Front end of a 60 mm servo motor: it bolts the motor to the machine and carries the front bearing. Distances run back from the mounting face.

- Machine: pilot 50 h7, 3 mm high; four M5 screws on a 70 mm circle, at the corners of a 60 mm square.
- Motor housing: end face at 7.5, bore 56 mm, sealed by an O-ring of 54 x 1. Four M3 threads, one on each side: 26.5 mm out, and 16.5 mm along from the side's middle, clockwise as seen from the machine.
- Bearing 32 x 9 mm: front face at 3.2, sliding, with 1.2 mm in front for a wave washer 31.5 mm across.
- Shaft seal 28 x 4 mm, flush with the pilot's end.
- Live wire reaches forward to 11.1 between 22.6 and 24.7 mm from the axis, and slopes back to 12.6 at 18 mm; keep 1.5 mm of air. Winding insulators reach forward to 10.8.
- Load: 347 N radial at the bearing; 3.82 N m.
- Up to 100 °C, IP65.
- 50,000 a year.

Bearing, seal, pilot and housing must all be concentric, so one piece carries all four. At 50,000 a year I die-cast it in A380 and turn only the fits.

The bearing sits in a boss 37 mm across, which leaves 2.5 mm of wall round the 32 mm seat. Between boss and spigot the casting would be a thick lump. Pockets between eight 2 mm ribs take it out and leave 4.5 mm up to the pilot's end.

The spigot is 55.98 mm across and 3 mm long. Its O-ring groove, 54.4 mm at the root, squeezes the 1 mm cord to 0.8. A bevel inside its end keeps it clear of the winding.

The M3 heads must not touch the machine, so open notches sink them 4 mm; a 3 mm head then lies 1 mm below the face. The notches widen toward the face, so they come straight out of the die. The ears under the M5 screws are 6.5 mm thick.

The part in CadQuery (millimetres):

```python
"""Front flange. Z = 0 is the mounting face and Z points to the machine, so distances back from the face are negative."""

from math import radians, tan
import cadquery as cq

CAST_DRAFT = 3.5
LEAD_IN = 0.3
PILOT_PLAY = 0.02
M3_CLEAR = 3.4
FRAME, FLAT, FLUTE_R, EDGE_R = 60, 40, 4.5, 2  # the flutes clear the 8.5 heads of ISO 4762 M5 mounting screws
SCREW_ALONG, SCREW_OUT = 16.5, 26.5
NOTCH_W = 7
PILOT_D, PILOT_H, BOLT_CIRCLE, MOUNT_HOLE = 50, 3, 70, 5.5
PILOT_RELIEF_W, PILOT_RELIEF_D = 0.6, 49.5
EAR_T, EAR_R, FLANGE_T, FLANGE_NOTCH_DEPTH = 6.5, 4, 7.5, 4
SEAL_D = 28
SEAL_W = 4
SEAL_STOP_D = 25
SPIGOT_L, SPIGOT_BORE, SPIGOT_BEVEL = 3, 50.6, 1.3  # the bevel keeps the spigot 1.5 clear of live parts
GROOVE_D = 54.4
GROOVE_W = 1.3
GROOVE_AT = 0.6
BOSS_D, BOSS_END, POCKET_FLOOR, RIBS, RIB_T, CAST_R = 37, 10, 1.5, 8, 2, 1
HOUSING_BORE = 56
FRONT_BEARING, FRONT_BEARING_X = (15, 32, 9, 20.4), -3.2  # 6002
WAVE_ROOM = 1.2
FRONT_SEAT_X = FRONT_BEARING_X + WAVE_ROOM


def pinwheel():
    """One screw place on each side of the body."""
    along, out = SCREW_ALONG, SCREW_OUT
    return [(along, out), (-out, along), (-along, -out), (out, -along)]


def body(bottom, height):
    """The square body, fluted at its corners for the mounting screws."""
    base = cq.Workplane("XY", origin=(0, 0, bottom))
    return (
        base.rect(FRAME, FLAT).extrude(height)
        .union(base.rect(FLAT, FRAME).extrude(height))
        .edges("|Z").edges(">X or <X or >Y or <Y").fillet(EDGE_R)
        .edges("|Z")
        .edges(cq.selectors.BoxSelector((-FLAT / 2 - 1, -FLAT / 2 - 1, bottom - 1), (FLAT / 2 + 1, FLAT / 2 + 1, bottom + height + 1)))
        .fillet(FLUTE_R)
    )


def half_section(*corners):
    """A closed outline of (diameter, z) corners, to be revolved about Z."""
    return cq.Workplane("XZ").polyline([(d / 2, z) for d, z in corners]).close()


def spigot_section(face, root):
    """The spigot with its O-ring groove, pointing down from the face that seats on the housing."""
    d, end, groove, lean = HOUSING_BORE - PILOT_PLAY, face - SPIGOT_L, face - GROOVE_AT, 2 * tan(radians(CAST_DRAFT))
    return half_section((d, root), (d, groove), (GROOVE_D, groove), (GROOVE_D, groove - GROOVE_W), (d, groove - GROOVE_W), (d, end + LEAD_IN),
                        (d - 2 * LEAD_IN, end), (SPIGOT_BORE + 2 * SPIGOT_BEVEL, end), (SPIGOT_BORE - lean * SPIGOT_BEVEL, end + SPIGOT_BEVEL), (SPIGOT_BORE - lean * (root - end), root))


def flange_casting():
    """The flange's shape before its bores and holes are cut."""
    lean = 2 * tan(radians(CAST_DRAFT))
    boss_root, spigot_root = BOSS_D + lean * (BOSS_END - FLANGE_T), SPIGOT_BORE - lean * SPIGOT_L
    ears = cq.Sketch().rect(FRAME, FRAME).vertices().fillet(EAR_R)
    pilot = cq.Workplane("XY").circle(PILOT_D / 2).extrude(PILOT_H).faces(">Z").edges().chamfer(LEAD_IN)
    boss = half_section((0, -FLANGE_T), (boss_root, -FLANGE_T), (BOSS_D, -BOSS_END), (0, -BOSS_END)).revolve()
    casting = (
        cq.Workplane("XY", origin=(0, 0, -EAR_T))
        .placeSketch(ears)
        .extrude(EAR_T, taper=CAST_DRAFT)
        .union(body(-FLANGE_T, FLANGE_T - EAR_T))
        .union(pilot)
        .union(spigot_section(-FLANGE_T, -FLANGE_T).revolve())
        .union(boss)
    )
    # Pockets between ribs keep the wall even
    pocket_outline = (
        cq.Sketch()
        .circle((spigot_root - CAST_R) / 2)
        .circle((boss_root + CAST_R) / 2, mode="s")
        .parray(BOSS_D / 2, 0, 360, RIBS)
        .rect(BOSS_D / 2, RIB_T, mode="s")
        .reset()
        .vertices()
        .fillet(2 * CAST_R)
    )
    pockets = (
        cq.Workplane("XY", origin=(0, 0, -FLANGE_T))
        .placeSketch(pocket_outline)
        .extrude(FLANGE_T - POCKET_FLOOR, taper=CAST_DRAFT)
        .faces(">Z").edges().fillet(CAST_R)
    )
    casting = casting.cut(pockets)
    # Open notches sink the screw heads below the mounting face
    notch = (
        cq.Workplane("XY", origin=(0, 0, -FLANGE_NOTCH_DEPTH))
        .center(SCREW_ALONG, SCREW_OUT + NOTCH_W / 2)
        .slot2D(2 * NOTCH_W, NOTCH_W, 90)
        .extrude(FLANGE_NOTCH_DEPTH, taper=-CAST_DRAFT)
    )
    for i in range(4):
        casting = casting.cut(notch.rotate((0, 0, 0), (0, 0, 1), 90 * i))
    return casting


seat, seal_floor = FRONT_BEARING[1], PILOT_H - SEAL_W
bores = half_section((0, PILOT_H), (SEAL_D + 2 * LEAD_IN, PILOT_H), (SEAL_D, PILOT_H - 2 * LEAD_IN), (SEAL_D, seal_floor), (SEAL_STOP_D, seal_floor),
                     (SEAL_STOP_D, FRONT_SEAT_X), (seat, FRONT_SEAT_X), (seat, LEAD_IN - BOSS_END), (seat + 2 * LEAD_IN, -BOSS_END), (0, -BOSS_END)).revolve()
pilot_relief = cq.Workplane("XY").circle(PILOT_D / 2).circle(PILOT_RELIEF_D / 2).extrude(PILOT_RELIEF_W)

flange = (
    flange_casting()
    .cut(bores)
    .cut(pilot_relief)
    .faces(">Z").workplane(origin=(0, 0, 0))
    .polarArray(BOLT_CIRCLE / 2, 45, 360, 4)
    .hole(MOUNT_HOLE)
    .pushPoints(pinwheel())
    .hole(M3_CLEAR)
)

result = flange
```
